Near the top of a 138 mm high stainless angle on a survey boat, a removable 6 mm marker pole needs a second point of support. Its foot stands in a round socket, 9.53 mm across, which touches both inner faces of the angle, and the two supports must share one axis. A thumb screw with a 16 mm head presses on the pole's side 110 mm above the angle's lower end. When the pole is snagged, this support takes about 90 N sideways. It is welded in place and lives in salt spray, at 25 boats a year.

All that is needed is a short ring on the socket's axis. Tube with the socket's outside diameter, 9.53 mm, rests against the same two faces of the angle, so the axes agree without a jig.

With a 1.6 mm wall the bore is 6.33 mm. The pole slides through with 0.33 mm to spare, and the tube needs no drilling. The material is 316, for the weld to the stainless angle and for salt.

The ring is sawn 8 mm long and deburred, so its edge doesn't cut the pole. Over that length 90 N is a pressure of about 90 / (6 x 8) = 2 MPa on the glass fibre. Set flush with the angle's top it starts at 130 mm, which leaves 12 mm above the thumb screw's head.

The model, in CadQuery:

```python
"""Mast guide. z = 0 is the ring's lower end, 130 mm above the angle's lower end."""

import cadquery as cq

SLEEVE_D, SLEEVE_WALL = 9.53, 1.6  # 3/8 inch tube
GUIDE_LEN = 8

outer = SLEEVE_D
bore = SLEEVE_D - 2 * SLEEVE_WALL

result = cq.Workplane("XY").circle(outer / 2).circle(bore / 2).extrude(GUIDE_LEN)
```
